- One of two side plates of an arm that hangs from a cart's end and guides a trailing cable of 18 mm diameter.
- Datum: the cable's centre between two rollers.
- The rollers turn on M8 bolts 26 mm above and below the datum. Sleeves between the plates keep these 52 mm apart.
- Mounting plate: front face 27.5 mm behind the rollers' axes, from 474 to 536 mm above the datum.
- The rail's top is 139 mm below the datum, and at least 25 mm above it must stay free.
- Load: the cable can pull with 240 N at the rollers, along the track or sideways if it snags.
- It sticks out where people walk.
- 240 plates a year.

A sideways snag is the worst case, because it bends the plate across its thickness. Half of 240 N at 474 mm gives 57 N m at the mounting plate's lower edge. The cheek is about 44.5 mm wide there; at 8 mm thick its modulus is 475 mm³ and the stress 120 MPa. With 6 mm it would be 213 MPa, too close to the yield of S235, so I take 8 mm.

The cheek is a laser-cut bar 55 mm wide and 588 mm long. Its straight rear edge is welded to the mounting plate. The front edge tapers over the top 100 mm to half the width.

The foot ends 52 mm below the cable and is pointed, with no square corner to catch a leg. It stays 87 mm above the rail.

The two 8.5 mm holes are drilled with both cheeks clamped together, so the rollers' bolts run square.

The part in OpenSCAD (millimetres):

```openscad
// Arm cheek.

$fn = 96;

DECK_HEIGHT = 740;
TREAD_R = 175;
FLANGE_R = 190;
RAIL_Z = FLANGE_R - TREAD_R;  // off its track, the cart stands on its wheel flanges
DECK_Z = RAIL_Z + DECK_HEIGHT;
SIDES = [1, -1];
GUIDE_PLATE = [190, 62, 10];
GUIDE_Z = DECK_Z - 96;
CHEEK_W = 55;
CHEEK_T = 8;
CHEEK_TAPER = 100;
CHEEK_TIP = 26;
ROLLER_PITCH = 52;
ARM_CABLE_Z = DECK_Z - 601;

// A flat bar with a pointed foot; its origin lies between the two rollers.
module cheek(head) {
    w = CHEEK_W / 2;
    tip = -ROLLER_PITCH / 2 - CHEEK_TIP;
    linear_extrude(CHEEK_T)
        difference() {
            polygon(concat([[-w, tip + 22], [-6, tip], [6, tip], [w, tip + 22]], head));
            for (k = SIDES)
                translate([0, k * ROLLER_PITCH / 2])
                    circle(d = 8.5);
        }
}

module arm_cheek() {
    top = GUIDE_Z + GUIDE_PLATE[1] / 2 - ARM_CABLE_Z;
    cheek([[CHEEK_W / 2, top], [0, top], [-CHEEK_W / 2, top - CHEEK_TAPER]]);
}

arm_cheek();
```
